To end a bake, three pins push a wafer of up to 200 mm off a plate that may be at 450 °C, to any height up to 25 mm, and during the bake they must lie wholly below its face. Each slides in a 3.3 mm hole through the 15 mm plate, 17 mm from its centre, and stands on a platform seat that travels from 97 to 65 mm below the plate's face; a rubber ring of 2.8 mm bore in that seat grips it and draws it down. A pin must go in and come out from above with nothing taken apart, and should survive a 15 N sideways knock at full height. With three in each unit, 600 a year are needed.

The pin touches the wafer and a plate at 450 °C, so it is alumina, which is hard, keeps its shape at that heat and leaves no metal on the wafer. It is extruded, fired and ground.

A length of 95 mm puts the tip 2 mm below the face with the platform down and 30 mm above it with the platform up.

Ceramic is brittle, so the pin is a plain 3 mm rod with no thread, groove or head to start a crack. A knock at full height gives 15 × 30 = 450 N·mm at the plate's face, or 170 MPa, against a bending strength of about 300 MPa. The plain rod also lets the pin be pushed down through the plate into its ring and pulled out again.

In its hole it has 0.15 mm a side. Both ends have 1 mm chamfers: they open the ring as the pin enters, leave a contact only 1 mm across under the wafer, and let the pin go in either way up.

CAD program (build123d, mm):

```python
"""Lift pin. A plain rod, pushed in through the plate until its ring grips it, and pulled out the same way.
Drawn upward from its foot at z = 0; its length comes from heights above the table, with the tip 12 mm above the plate's face"""

from build123d import *

DECK = 205
LIFT = 12
SINK = 2
BRACKET_TOP = 90
BUSH_L = 24
BUSH_LIP = 2
PIN_TIP = 1
PIN_D = 3
PIN_FOOT = 4
PLATFORM_Z = BRACKET_TOP + BUSH_L - BUSH_LIP + SINK + LIFT
PIN_Z = PLATFORM_Z - PIN_FOOT
PIN_L = DECK + LIFT - PIN_Z
ON = (Align.CENTER, Align.CENTER, Align.MIN)

with BuildPart() as p:
    Cylinder(PIN_D / 2, PIN_L, align=ON)
    chamfer(p.edges().filter_by(GeomType.CIRCLE), PIN_TIP)

result = p.part
```
